- Main bone of a toy gorilla's arm, built by a child from bricks of 8 mm pitch.
- Datum: the shoulder pivot. Further down one straight line lie the link's pin at 48 mm, a pawl's pin at 64 and the hand axle at 96.
- Pins and axle are 4.7 mm across and turn in the arm. Pin collars are 5.9 mm across and 0.8 mm high each side of the joint.
- The arm has one 8 mm lane between its neighbours.
- Bricks stand on its front between 16 mm above the shoulder and 104 mm below, gripping 4.85 mm studs. A 3.2 mm bar should press into the studs, and other bricks' studs must fit its back.
- The kit has beams only in even numbers of studs.
- Load with both motors stalled at mid-stroke: 13 N from the link, square to the arm, with shoulder and hand held.
- Indoor play; 120,000 a year.

The bricks span 120 mm, or 15 studs. The next even length is 16, so the beam is 127.8 mm long and 7.8 mm wide, which leaves play in its lane.

It is moulded in ABS, with a slide from each side for the holes. A hole lies between every two studs, not just at the four pivots, so a child can use the beam elsewhere. Each is 4.9 mm, which lets a 4.7 mm pin turn, and is sunk 6.2 × 0.8 mm at both ends for the collars. A 6.8 mm barrel round each hole carries the pin across the hollow inside.

The link bends the beam most at its own hole: 13 N × 96 / 4 = 312 N·mm. Through that hole the section modulus is about 60 mm³, so the stress is near 5 MPa, low for ABS.

The studs are bored 3.1 mm to grip the bar. Below, 1.5 mm walls and small posts grip the studs of other bricks.

The part in CadQuery (millimetres):

```python
"""Beam 1x16. The origin is at the middle of its open back; x runs down the arm, z to the front, where the studs are.
The shoulder pivot is the hole at x = -40, z = 5.8; the link's pin is at x = 8, the pawl's at 24, the hand axle at 56."""

import math
import cadquery as cq

PITCH = 8.0
PLAY = 0.1                  # off each side of a brick
BRICK = 9.6
STUD_D = 4.85               # common brick system: 0.05 tight in its grip, for moulds that hold 0.02
STUD_H = 1.7
STUD_BORE = 3.1             # presses on a post or bar of the common brick system; at 3.2 its wall would not fill
GRIP_D = 4.8
GRIP_H = 1.8                # the grip has no draft
RIM = PITCH / 2 - PLAY - GRIP_D / 2
POST_D = PITCH - GRIP_D
WALL = 1.2
DRAFT = 0.6                 # degrees
BOSS_DRAFT = 1.0            # on hidden tubes and bosses
EDGE = 0.15                 # break on the studs
HOLE_D = 4.9                # pin hole of the common brick system
HOLE_Z = 5.8
SINK_D = 6.2
SINK_H = 0.8
BARREL_D = 6.8              # round a pin hole inside a beam, and across a tube under a brick
HOLE_LENGTH = PITCH - 2 * PLAY - 2 * SINK_H


def length(studs):
    return studs * PITCH - 2 * PLAY


def blank(nx, ny, height):
    """The drafted block that a brick is cut from."""
    return cq.Workplane("XY").rect(length(nx), length(ny)).extrude(height, taper=DRAFT)


def studs(n, z):
    knob = (
        cq.Workplane("XY")
        .circle(STUD_D / 2)
        .extrude(STUD_H)
        .faces(">Z")
        .edges()
        .chamfer(EDGE)
        .cut(cq.Workplane("XY").circle(STUD_BORE / 2).extrude(STUD_H))
        .val()
    )
    return (
        cq.Workplane("XY", origin=(0, 0, z))
        .rarray(PITCH, PITCH, n, 1)
        .eachpoint(lambda loc: knob.moved(loc), True)
    )


def column(d, height):
    """A post under a brick: straight in the grip, drafted above it."""
    top = d / 2 + (height - GRIP_H) * math.tan(math.radians(BOSS_DRAFT))
    return (
        cq.Workplane("XZ")
        .polyline([(0, 0), (d / 2, 0), (d / 2, GRIP_H), (top, height), (0, height)])
        .close()
        .revolve(360, (0, 0, 0), (0, 1, 0))
    )


def underside(n, height):
    """The room under a brick, round the posts that grip the studs."""
    size = length(n) - 2 * RIM, length(1) - 2 * RIM
    post = column(POST_D, height).val()
    posts = (
        cq.Workplane("XY")
        .rarray(PITCH, PITCH, n - 1, 1)
        .eachpoint(lambda loc: post.moved(loc), True)
    )
    # a web ties each post to the walls
    webs = (
        cq.Workplane("XY", origin=(0, 0, height))
        .rarray(PITCH, PITCH, n - 1, 1)
        .rect(RIM, PITCH)
        .extrude(WALL / 2 - height, taper=DRAFT)
    )
    upper = (
        cq.Workplane("XY", origin=(0, 0, GRIP_H))
        .rect(*size)
        .extrude(height - GRIP_H, taper=DRAFT)
    )
    return cq.Workplane("XY").rect(*size).extrude(GRIP_H).union(upper).cut(posts).cut(webs)


def beam_body(n):
    """A brick one stud wide, with a barrel between each two studs."""
    spread = (BRICK - HOLE_Z) * math.tan(math.radians(2 * DRAFT))
    r = BARREL_D / 2
    barrel = (
        cq.Workplane("XZ", origin=(0, PITCH / 2, HOLE_Z))
        .moveTo(-r - spread, BRICK - HOLE_Z)
        .lineTo(-r, 0)
        .threePointArc((0, -r), (r, 0))
        .lineTo(r + spread, BRICK - HOLE_Z)
        .close()
        .extrude(PITCH)
        .val()
    )
    barrels = (
        cq.Workplane("XY")
        .rarray(PITCH, PITCH, n - 1, 1)
        .eachpoint(lambda loc: barrel.moved(loc), True)
    )
    room = underside(n, BRICK - WALL).cut(barrels)
    return blank(n, 1, BRICK).cut(room).union(studs(n, BRICK))


def pin_holes(n):
    """Pin holes through one stud's width, along y, counterbored at both ends."""
    holes = (
        cq.Workplane("XZ", origin=(0, PITCH / 2, HOLE_Z))
        .rarray(PITCH, PITCH, n, 1)
        .circle(HOLE_D / 2)
        .extrude(PITCH)
    )
    sinks = (
        cq.Workplane("XZ", origin=(0, -HOLE_LENGTH / 2, HOLE_Z))
        .rarray(PITCH, PITCH, n, 1)
        .circle(SINK_D / 2)
        .extrude(SINK_H + PLAY)
    )
    return holes.union(sinks).union(sinks.mirror("XZ"))


def beam(n):
    return beam_body(n).cut(pin_holes(n - 1))


result = beam(16)
```
